- The body leads paste from a side inlet down to a screwed-on spout, round a moving shut-off stem.
- Datum: nozzle axis, top face; z up.
- Above: four 9 mm pillars on a 34 mm square, with M5 studs 7 long, hang the body from an air cylinder.
- Stem: 10 mm, stroke 30, sealed by a 10 x 2 O-ring under a gland with M16 x 1 thread, 8 long.
- Inlet: a neck 19 mm outside and 15 inside, its axis at z -34, its end 10 mm from the nozzle axis. It points 65° from the conveyor's direction, to the rear; the pillar square is parallel to the conveyor.
- Spout: inside thread M22 x 1, rim at z -56, floor 11 mm below the rim, sealed there on a flat ring 16 x 20, 2.5 thick.
- Pressure: 5.5 bar when blocked. The spout's bore is 8 mm.
- Salty sauces; washed at 75 °C; no crevices on the product side.
- 300 a year.

All but the inlet and the flange's four threads lies on one axis, so I turn the body from 316 bar, which stands salty sauce and hot washing, and polish it.

The chamber is 16 mm across. Even round the stem's full 10 mm that leaves π/4 · (16² - 10²) = 123 mm², over twice the spout's 50 mm², though thick paste still loses pressure in so narrow a gap.

The top flange is 58 mm across because the pillars' outer edges lie 28.5 mm from the axis, and 8 mm thick to take their 7 mm studs. Under the gland's thread is a seat 13.3 mm wide and 2.6 deep for the stem's ring. Below it, a bore of 10.2 mm round the stem for 5.4 mm would be a crevice 0.1 mm wide on the product side, where sauce stays through the wash. So I run the chamber up to z -11.6 and bore the 1 mm lip left under the ring 11 mm. That leaves 0.5 mm round the stem, so that the wash reaches the ring. The seat's corners can still hold sauce, so the gland and the ring must come up at every wash.

For the inlet I mill a flat 10 mm from the axis. On the 28 mm body it is 19.6 mm wide, just enough for the 19 mm neck, which is welded right through so that no gap stays inside. The wall left there is 2 mm, and 5.5 bar stresses it by only 0.55 · 8 / 2 = 2.2 MPa.

Below, a 9 mm threaded spigot takes the spout and presses on its sealing ring.

The part in FreeCAD (millimetres):

```python
"""Nozzle body. The inlet points to +x."""

import FreeCAD as App
import Part
from FreeCAD import Vector

COMPACT_BOLTS = 34
NOZZLE_D = 28
NOZZLE_FLANGE_T = 8
NOZZLE_BODY_L = 56
INLET_DROP = 34
INLET_ANGLE = 65
STEM_D, NOZZLE_BORE, INLET_SEAT, INLET_FLAT = 10, 16, 10, 30
TIP_THREAD, GLAND_THREAD, GLAND_L, CHAMBER_TOP = (22, 1), (16, 1), 8, 11.6
NOZZLE_END = -NOZZLE_BODY_L - 9
TAIL_BORE = 15
UP = Vector(0, 0, 1)
RIGHT = Vector(1, 0, 0)
REAR = Vector(0, 1, 0)
SIDES = (-1, 1)


def grid(dx, dy):
    return [Vector(i * dx / 2, j * dy / 2, 0) for i in SIDES for j in SIDES]


def boss(d, z0, z1):
    return Part.makeCylinder(d / 2, z1 - z0, Vector(0, 0, z0))


def turn(*corners):
    """Revolves an outline of (diameter, z) corners about z."""
    points = [Vector(d / 2, 0, z) for d, z in corners]
    outline = Part.Face(Part.makePolygon(points + points[:1]))
    return outline.revolve(Vector(0, 0, 0), UP, 360)


def relief(size):
    """Diameter and width of the groove in which an outside thread ends, after DIN 76."""
    d, pitch = size
    return round(d - 1.55 * pitch, 1), 2 * pitch


def inner_relief(size):
    """The like for an inside thread."""
    return size[0] + 0.3, 2 * size[1]


spigot, gland = TIP_THREAD[0], GLAND_THREAD[0]
neck, neck_width = relief(TIP_THREAD)
groove, width = inner_relief(GLAND_THREAD)

body = turn(
    # outside, from the flange down to the tip
    (gland, 0),
    (58, 0),
    (58, -NOZZLE_FLANGE_T),
    (NOZZLE_D, -NOZZLE_FLANGE_T),
    (NOZZLE_D, -NOZZLE_BODY_L),
    (neck, -NOZZLE_BODY_L),
    (neck, -NOZZLE_BODY_L - neck_width),
    (spigot, -NOZZLE_BODY_L - neck_width),
    (spigot, NOZZLE_END + 0.7),
    (spigot - 1.4, NOZZLE_END),
    # inside, from the tip back up to the gland
    (NOZZLE_BORE, NOZZLE_END),
    (NOZZLE_BORE, -CHAMBER_TOP),
    (STEM_D + 1, -CHAMBER_TOP),  # a short lip carries the stem's ring and lets the wash reach it
    (STEM_D + 1, -GLAND_L - 2.6),
    (13.3, -GLAND_L - 2.6),
    (13.3, -GLAND_L),
    (groove, -GLAND_L),
    (groove, width - GLAND_L),
    (gland, width - GLAND_L),
)

bolt_turn = App.Rotation(UP, -INLET_ANGLE)
for place in grid(COMPACT_BOLTS, COMPACT_BOLTS):
    hole = boss(5, -NOZZLE_FLANGE_T, 0)
    body = body.cut(hole.translated(bolt_turn.multVec(place)))

inlet = App.Placement(Vector(0, 0, -INLET_DROP), App.Rotation(REAR, UP, RIGHT)).toMatrix()
body = body.cut(boss(INLET_FLAT, INLET_SEAT, NOZZLE_D).transformed(inlet))  # the inlet neck stands on this flat, and the neck's 2 mm wall is welded through
body = body.cut(boss(TAIL_BORE, 0, INLET_SEAT).transformed(inlet))

result = body
Part.show(result)
```
